A clear lid of 4 mm polycarbonate is screwed down at three posts, and at each one something must fill the 7 mm between the plastic cap on the post and the underside of the lid. An M5 screw passes down through a 6 mm hole in the lid and a 5.5 mm hole in the cap, 10 mm from two of the cap's edges; an operator may lean on the lid with 200 N, and the lid must not be dented or cracked as it warms from 10 to 40 °C. With three posts on each of 100 machines, 300 are wanted a year.

This is a plain sleeve, turned from aluminium bar and faced at both ends to 7 mm. The length matters most, since it sets the lid's height over the post.

The bore is 5.5 mm, an easy fit on the M5 screw. The outside is 12 mm, which stays clear of the cap's edges. A 0.5 mm chamfer takes the sharp rim off both ends, where it would mark the polycarbonate, and leaves a face 11 mm across.

Round the lid's 6 mm hole, that face bears on about 67 mm². A push of 200 N over one post then makes 3 MPa, which polycarbonate takes easily. The screw can press far harder: at the 5 N m usual for M5 it pulls about 5 kN, which is 117 MPa on the 43 mm² under its 9.5 mm head, and polycarbonate yields at about 60. So it must be tightened to only 0.5 N m. That gives about 500 N, or 12 MPa under the head and, with the push, 10 MPa on the sleeve, and the lid can still slide in its 6 mm hole as it warms. So light a pull won't keep a plain screw from shaking loose on a vibrating machine, so the screw must have a nylon patch on its thread, and the 0.5 N m comes on top of the torque that it takes to turn it in. Liquid thread lock won't do, as it can crack polycarbonate. Metal also keeps its length under the screw, where a soft plastic sleeve would creep and let it loosen.

CAD program (CadQuery, mm):

```python
"""Lid spacer."""

import cadquery as cq

CLEAR = {3: 3.4, 4: 4.5, 5: 5.5, 6: 6.6, 8: 9, 10: 11, 12: 13}
EDGE_BREAK = 0.5
LEG_Z, LEG_L = 80, 500
DECK_Z = LEG_Z + LEG_L
DECK_T = 8
DECK_TOP = DECK_Z + DECK_T
POST_L = 448
POST_CAP_T = 3
POST_TOP = DECK_TOP + POST_L
WALL_H = 456
TRIM_T = 2
LID_Z = DECK_TOP + WALL_H + TRIM_T
outside = 12
bore = CLEAR[5]
height = LID_Z - POST_TOP - POST_CAP_T

spacer = (
    cq.Workplane("XY")
    .circle(outside / 2)
    .extrude(height)
    .edges("%CIRCLE")
    .chamfer(EDGE_BREAK)
    .faces(">Z")
    .workplane()
    .hole(bore)
)

result = spacer
```
